- Two of these carry a tiny rocking crank in a pressure gauge, one at each end. They also set the gauge's span by shifting the crank along its axis.
- Datum: the crank's mid-plane; distances run outward along its axis.
- Crank: hard stainless, Ø1.6 body to 7.0 mm, then a Ø0.6 pivot with a ball end, its tip at 7.9 mm. It rocks about 20° and runs dry.
- End shake wanted: 0.006 mm in all.
- Stainless carrier plate: threaded M2 x 0.25 from 8.1 mm to its rim at 10.88 mm. When set, the part must end within 11.2 mm, where a ring surrounds the plate.
- Adjustment is from outside the rim, along the axis. A shift of 0.028 mm changes the span by 1%. Once the span is set, threadlocker is wicked into both screws' threads.
- Working load: about 0.2 N.
- Indoor air, -5 to 40 °C; 6,000 a year.

The crank needs a bearing that centres it and can be adjusted finely along its axis. A 60° cone cup in the screw's end does both: the 0.6 mm ball touches it on a circle and cannot wander sideways.

The cup is 1 mm wide and 0.87 mm deep, so the ball never reaches its point. With the ball seated, the screw's face stays 0.33 mm clear of the crank's body.

With a 0.25 mm pitch, 40° of turn moves the screw 0.028 mm, or 1% of span, when the opposite screw backs out equally. The 0.006 mm of end shake is about 9° of turn, so the threadlocker must keep the screw from creeping.

The screw is 3.3 mm long and ends at 10.64 mm, which leaves room to back it out before it reaches the ring. A 0.9 mm hexagon socket, broached 1.1 mm deep, lets a key reach it from outside. The pilot hole runs 0.4 mm deeper to take the chips.

I turn it from nickel silver, which cuts cleanly at this size and doesn't seize in a dry stainless thread.

The part in CadQuery (millimetres):

```python
"""Pivot screw.

z = 0 is the cupped face, 7.34 mm from the crank's mid-plane when set; z runs outward.
"""

from math import cos, radians, tan
import cadquery as cq

SLIP = 0.02
EDGE = 0.2
CUP_D = 1
CUP_ANGLE = 60
CUP_SCREW_D = 2
CUP_SCREW_L = 3.3
SOCKET_AF, SOCKET_L, SOCKET_HOLE_L = 0.9, 1.1, 1.5
CUP_DEPTH = CUP_D / 2 / tan(radians(CUP_ANGLE / 2))

cup = (
    cq.Workplane("XZ")
    .polyline([(0, 0), (CUP_D / 2, 0), (0, CUP_DEPTH)])
    .close()
    .revolve(360, (0, 0), (0, 1))
)

socket = (
    cq.Workplane("XY", origin=(0, 0, CUP_SCREW_L))
    .polygon(6, (SOCKET_AF + SLIP) / cos(radians(30)))
    .extrude(-SOCKET_L)
)

screw = (
    cq.Workplane("XY")
    .circle(CUP_SCREW_D / 2)
    .extrude(CUP_SCREW_L)
    .faces("<Z")
    .edges()
    .chamfer(EDGE)
    .cut(cup)
    .faces(">Z")
    .workplane()
    .hole(SOCKET_AF, SOCKET_HOLE_L)
    .cut(socket)
)

result = screw
```
